- Upright post that joins a roller beam to its bracket, inside the loop of a vehicle's track.
- Heights count from the floor.
- Beam: 22 mm thick, from 23.3 to 45.3 mm, with an M12 thread right through. The lower chain passes 2 mm under it.
- Bracket: two lugs, each 7 mm thick, at 66 to 73 and 101 to 108 mm, with 18 mm holes. A loose spacer, bore 18.5 and outside 23, fills the space between them; lugs and spacer must end up clamped together.
- The upper chain's underside is at 131 mm and must stay well clear.
- Load: up to 900 N upward along the post, and 100 N sideways at floor level.
- Dirt and damp. Ten a year.

Weight comes up through the beam, so the post needs broad shoulders more than strong threads. A 23 mm collar fills the space from beam to lower lug. It bears on the beam with about 270 mm², which is 3 MPa at 900 N.

Above it a 17.9 mm shank fits the lugs' holes. The shank ends 4 mm below the top of the upper lug, so a nut can clamp lugs and spacer against the collar. A thin M12 nut is no wider across its flats than the lug's hole and needs a 2 mm washer. The post ends at 116 mm, 15 mm under the chain. Below, it stops 1.5 mm inside the beam.

Both threads end in 9.4 mm reliefs, so that collar and nut seat fully. The lower relief is the weakest section: 100 N × 44 mm gives 54 MPa even without help from the collar. C45, turned from bar and zinc plated, suits that.

The part in FreeCAD (millimetres):

```python
"""Bogie post."""

import math
import FreeCAD as App
import Part
from FreeCAD import Vector

CHAIN_08B = dict(pitch=12.7, roller=8.51, inside=7.75, over=14.5, pin=4.45, pin_l=17, plate=11.8, tooth=7.2)
EASE = 0.4
TRACK_TEETH = 30
LUG_H = 8.9
SHOE_T = 3
PAD_T = 3
TRACK_R = CHAIN_08B["pitch"] / 2 / math.sin(math.pi / TRACK_TEETH)
AXLE_Z = TRACK_R + LUG_H + SHOE_T + PAD_T + 0.3
ROLLER_D = 56
ROLLER_Z = AXLE_Z - TRACK_R - LUG_H + ROLLER_D / 2
BEAM_H = 22
BRACKET_Z = 66
BRACKET_H = 42
BOGIE_POST, BOGIE_SHOULDER, BOGIE_THREAD_L = 18, 23, (20.5, 8)  # threads: into the beam, and over the bracket


def stepped(start, steps, ease, way):
    """Corners (radius, z) of a row of (diameter, end) steps, with the edges that stand out chamfered; way: 1 outside, -1 in a bore."""
    points, ends = [], [start, *(z for _, z in steps)]
    for k, (d, _) in enumerate(steps):
        for other, z, into in ((k - 1, ends[k], 1), (k + 1, ends[k + 1], -1)):
            rise = way * (d - steps[other][0]) / 2 if 0 <= other < len(steps) else 9
            c = min(ease, rise) if d and rise > 0.2 else 0
            points += [(d / 2 - way * c, z), (d / 2, z + into * c)][::into] if c else [(d / 2, z)]
    return [p for p, q in zip(points, [None, *points]) if q is None or math.dist(p, q) > 1e-6]


def half_section(start, outside, inside=0, ease=EASE):
    """Half the section of a turned piece, for revolving about z. outside, inside: (diameter, end) steps from start upward, or one bore."""
    inside = inside if isinstance(inside, list) else [(inside, outside[-1][1])]
    corners = stepped(start, outside, ease, 1) + stepped(start, inside, ease, -1)[::-1]
    return Part.Face(Part.makePolygon([Vector(r, 0, z) for r, z in corners + corners[:1]]))


BEAM_TOP = ROLLER_Z + BEAM_H / 2
BRACKET_TOP = BRACKET_Z + BRACKET_H
BOGIE_POST_SECTION = (BEAM_TOP - BOGIE_THREAD_L[0], [(12, BEAM_TOP - 3.5), (9.4, BEAM_TOP), (BOGIE_SHOULDER, BRACKET_Z), (BOGIE_POST - 0.1, BRACKET_TOP - 4),
                                                     (9.4, BRACKET_TOP - 0.5), (12, BRACKET_TOP + BOGIE_THREAD_L[1])])


def make_bogie_post():
    return half_section(*BOGIE_POST_SECTION).revolve(Vector(0, 0, 0), Vector(0, 0, 1), 360)


result = make_bogie_post()
Part.show(result)
```
